Loads are screwed to this moving block of a miniature stage, which slides between two end walls. Take the guide axes' plane and the centre line as datum: two bonded races, 6.48 mm across and 15 mm long, lie at ±11 mm and must stand proud at both ends as stops. On the centre line a clamp hub, 6.98 mm across and 1.5 mm long, is bonded at the rear and pulls with up to 10.5 N, while a fixed 6 mm cover enters 5.9 mm from the front. The fixed floor is 4.5 mm below the datum and the wall tops are 4 mm above; loads must clear them. The top takes two M2.5 screws on the diagonal of a 10 mm square and two 1.5 H7 dowels 10 mm apart, with 25 N or 0.4 N·m. A 2 mm hex key should reach two floor screws on the other diagonal. Width is limited to 34 mm. Yearly need: 400.

The block is milled from 6061-T6 and anodised. It is 30 mm wide, 14.5 mm long and 8.5 mm high. The length leaves each race 0.25 mm proud at both ends; the height leaves 0.5 mm above the floor and 0.5 mm above the walls.

Both race seats are 6.5 mm through bores, reamed in the same set-up as the load face so that they run parallel to it. The thinnest metal around them is 0.75 mm, apart from the chamfers at the ends. The central bore is also 6.5 mm, which clears the cover by 0.25 mm. At the rear it opens to 7 mm for 1.5 mm, and the resulting shoulder places the clamp hub.

The M2.5 threads and dowel holes stand 5 mm off the centre line, in the solid metal between the bores. The key holes are 3.5 mm across for the first 2.5 mm of depth and 2.6 mm across below that, leaving 0.45 mm beside the central bore. One upper edge has a 1.2 x 1.5 mm rebate.

The model, in build123d:

```python
"""Carriage. The origin is the middle of the underside, 4 mm below the guide axes' plane; +X is the rear and +Z is up."""

from build123d import *

WIDTH = 30
CORNER_R, EDGE = 0.4, 0.2
AXIS_Z, SHAFT_Y = 8, 11
PITCH = 10
MOUNT_THREAD = 2.5
DOWEL_D = 1.5
TOP_DOWEL_DEPTH = 5
THREAD_AT = [(-PITCH / 2, PITCH / 2), (PITCH / 2, -PITCH / 2)]
RACE_SEAT = 6.5
CAR_L, CAR_H, CAR_Z = 14.5, 8.5, 4
CAR_AXIS = AXIS_Z - CAR_Z
REBATE_W, REBATE_H = 1.2, 1.5
DRIVE_BORE = 6.5
KEY_X, KEY_MOUTH = 4.6, 3.5  # a hex key reaches each bolt in the floor in turn, with the carriage slid 0.4 towards it
KEY_AT = [(-KEY_X, -PITCH / 2), (KEY_X, PITCH / 2)]
KEY_HOLE, KEY_MOUTH_DEPTH = 2.6, 2.5  # narrower beside the drive bore
HUB_SEAT = 7
HUB_L = 1.5
BELOW = (Align.CENTER, Align.CENTER, Align.MAX)


def across(x, way):
    """A plane square to the travel, whose coordinates are (way * y, z)."""
    return Plane((x, 0, 0), x_dir=(0, way, 0), z_dir=(way, 0, 0))


with BuildPart() as carriage:
    with BuildSketch(Plane.YZ), Locations((0, CAR_H / 2)):
        RectangleRounded(WIDTH, CAR_H, CORNER_R)
    extrude(amount=CAR_L / 2, both=True)
    ends = carriage.edges().group_by(Axis.X)
    chamfer(ends[0] + ends[-1], EDGE)
    with Locations((0, WIDTH / 2, CAR_H)):
        Box(CAR_L, 2 * REBATE_W, REBATE_H, align=BELOW, mode=Mode.SUBTRACT)
    # Race seats, and the bore that runs over the cover and seats the clamp hub at the rear
    with Locations(across(CAR_L / 2, 1)), Locations((0, CAR_AXIS)):
        CounterBoreHole(DRIVE_BORE / 2, HUB_SEAT / 2, HUB_L)
        with GridLocations(2 * SHAFT_Y, 0, 2, 1):
            Hole(RACE_SEAT / 2)
    # Load face
    with Locations((0, 0, CAR_H)):
        with Locations(THREAD_AT):
            Hole(MOUNT_THREAD / 2)
        with GridLocations(0, PITCH, 1, 2):
            Hole(DOWEL_D / 2, TOP_DOWEL_DEPTH)
        with Locations(KEY_AT):
            CounterBoreHole(KEY_HOLE / 2, KEY_MOUTH / 2, KEY_MOUTH_DEPTH)

result = carriage.part
```
